A carriage in an electric cylinder runs on one row of 3 mm balls each side, and this part is the fixed raceway for one row. Take the line of ball centres as datum. The part lies in an aluminium seat 8 mm high, centred on that line, with its back wall 4.25 mm behind it; soft lips at the seat's mouth can be folded in by 0.8 mm. The carriage's side stands 0.25 mm in front of the line.

A ball scoop 1.2 mm wide and a retaining wire travel behind the balls, up to 2.6 mm from the line. The bed is 737 mm long, and its end plates must not touch the part. One ball may carry 170 N in any direction across the row. Greased, indoors; 2,000 a year.

A 3 mm ball under 170 N presses on a tiny spot, so the raceway must be hard: 100Cr6 bar, milled, hardened through and ground. The raceway is ground last, with the track fast in its seat, so that distortion from fitting is removed.

The groove is a gothic arch with 1.56 mm flanks, which touch the ball above and below its middle and so carry load both ways. Behind it a slot 1.5 mm wide reaches 2.8 mm from the ball line. It clears scoop and wire, gives the grinding wheel its run-out, and leaves 1.45 mm of steel at the back.

The height is 8.04 mm for a press fit in the 8 mm seat. Bevels of 1.3 mm on the front edges give the lips something to fold over. At 736 mm long it stops 0.5 mm short of each end plate. The raceway widens over its last 4 mm.

The part in FreeCAD (millimetres):

```python
"""Track. Lies along y about the ball row; its back is toward +x."""

import math
import FreeCAD as App
import Part
from FreeCAD import Vector

BASE_L = 737
EDGE = 0.4  # edge break
BALL_D = 3
ROW_X = 14.75
ARCH_R, CONTACT = 0.52 * BALL_D, 50  # gothic arch: the radius of its flanks, and where the ball touches them, in degrees from its root
ARCH_X, ARCH_Z = [(ARCH_R - BALL_D / 2) * f(math.radians(CONTACT)) for f in (math.cos, math.sin)]  # from the ball's centre to a flank's
RACE_RELIEF_W = 1.5
TRACK_RELIEF = 2.8
TRACK_ENTRY = (0.6, 4)
TRACK_X, TRACK_T, TRACK_H = 15, 4, 8
TRACK_PRESS, TRACK_END_GAP = 0.04, 0.5
TRACK_BEVEL = 1.3  # the base's lips are rolled over these bevels
TRACK_L = BASE_L - 2 * TRACK_END_GAP


def raceway(root, relief, length):
    """The gothic arch and its relief about a ball's centre, along y; root is the way along x that they point."""
    lower, upper = [
        Part.makeCylinder(ARCH_R, length, Vector(-root * ARCH_X, 0, z), Vector(0, 1, 0))
        for z in (-ARCH_Z, ARCH_Z)
    ]
    slot = Part.makeBox(relief, length, RACE_RELIEF_W, Vector((root - 1) * relief / 2, 0, -RACE_RELIEF_W / 2))
    return lower.common(upper).fuse(slot)


def raceway_entry(opening, length, end, inward):
    """Eases a raceway's end, inward from it; the cone runs on into the ball's room."""
    return Part.makeCone(BALL_D / 2 + opening, BALL_D / 2 - opening / 2, 1.5 * length, end, inward)


front = TRACK_X - ROW_X
back = front + TRACK_T
top = (TRACK_H + TRACK_PRESS) / 2
section = Part.Face(Part.makePolygon([
    Vector(front + TRACK_BEVEL, 0, -top),
    Vector(back - EDGE, 0, -top),
    Vector(back, 0, -top + EDGE),
    Vector(back, 0, top - EDGE),
    Vector(back - EDGE, 0, top),
    Vector(front + TRACK_BEVEL, 0, top),
    Vector(front, 0, top - TRACK_BEVEL),
    Vector(front, 0, -top + TRACK_BEVEL),
    Vector(front + TRACK_BEVEL, 0, -top),
]))
track = section.extrude(Vector(0, TRACK_L, 0))
track = track.cut(raceway(1, TRACK_RELIEF, TRACK_L))
track = track.cut(raceway_entry(*TRACK_ENTRY, Vector(0, 0, 0), Vector(0, 1, 0)))
track = track.cut(raceway_entry(*TRACK_ENTRY, Vector(0, TRACK_L, 0), Vector(0, -1, 0)))

result = track
Part.show(result)
```
